A foam cutter's table comes apart into two side frames, which can't stand alone: each has both its legs in one line. This member joins them at one end of the table. There are two a machine, 120 a year.

Datum: middle of the member, y along it, z = 0 at its mid-height.
- Each side frame offers a 40 mm square stub, from y = ±432 outwards, with level 11 mm bolt holes at y = ±490 and ±645, z = 0. The member lies flat against the stubs' sides.
- A 40 mm square post stands on it at y = 0, on z = 20, with an M10 thread in its foot. It brings 220 N.
- The legs are at y = ±930; bending at the middle reaches 120 N m.
- Two M3 clips for a conduit at y = ±200, on the side that faces the stubs at the rear of the table.
- Other tubes limit it to y = ±750.
- It must come off with hand tools.

The post's foot and the stubs are 40 mm square, so I stay with 40 x 40 x 2.5 mild steel tube, sawn to 1,444. That overlaps each stub by 290 mm and holds both bolts, 155 apart. About 59 N m passes through each joint, or at most 380 N on a bolt, which friction under an M10 carries.

A bolt pulled tight across a hollow tube would crush it. So every bolt hole is drilled 16 mm for a sleeve that is welded through the tube, and its rims are chamfered 1 mm so that the weld can be dressed flush with the mating face.

The upright hole for the post's bolt is at the middle, where bending is greatest. Even if the sleeve carries nothing, 120 N m on what is left of the section gives about 43 MPa. The clip holes are tapped M3 in one wall only. Both rails are drilled alike, so either fits either end.

The part in FreeCAD (millimetres):

```python
"""Cross rail, drawn along x from one end: the brief's y = 0 is at x = 722 here. The clip holes are in the -y side."""

import math
import FreeCAD as App
import Part
from FreeCAD import Vector

SIDES = (-1, 1)
TUBE, TUBE_R = 40, 3
TUBE_WALL = 2.5
CROSS_END_Y = 722
FRAME_BOLT_Y = (490, 645)
CLIP_SCREW = 3
SLEEVE, WELD_CHAMFER = 16, 1  # welded through a tube and dressed flush, so that its bolt can't crush it
CROSS_CLIP_Y = 200


def rounded_bar(length, size, radius):
    """Square bar along x from 0 to length at its centre line, with its long edges rounded."""
    bar = Part.makeBox(length, size, size, Vector(0, -size / 2, -size / 2))
    return bar.makeFillet(radius, [e for e in bar.Edges if e.BoundBox.XLength > length / 2])


def square_tube(length):
    """Frame tube along x from 0 to length at its centre line."""
    outside = rounded_bar(length, TUBE, TUBE_R)
    inside = rounded_bar(length, TUBE - 2 * TUBE_WALL, TUBE_R - TUBE_WALL)
    return outside.cut(inside)


def sleeve_rims(tube):
    """The outer rims of a tube's sleeve holes."""
    return [
        e for e in tube.Edges
        if isinstance(e.Curve, Part.Circle)
        and abs(2 * e.Curve.Radius - SLEEVE) < 0.001
        and math.hypot(e.Curve.Center.y, e.Curve.Center.z) > (TUBE - TUBE_WALL) / 2
    ]


rail = square_tube(2 * CROSS_END_Y)
holes = [
    Part.makeCylinder(SLEEVE / 2, 2 * TUBE, Vector(CROSS_END_Y + s * y, -TUBE, 0), Vector(0, 1, 0))
    for s in SIDES for y in FRAME_BOLT_Y
]
# bolt of the middle post
holes.append(Part.makeCylinder(SLEEVE / 2, 2 * TUBE, Vector(CROSS_END_Y, 0, -TUBE)))
for s in SIDES:  # tapped for clips
    holes.append(Part.makeCylinder(CLIP_SCREW / 2, TUBE, Vector(CROSS_END_Y + s * CROSS_CLIP_Y, 0, 0), Vector(0, -1, 0)))
rail = rail.cut(holes)
rail = rail.makeChamfer(WELD_CHAMFER, sleeve_rims(rail))

result = rail
Part.show(result)
```
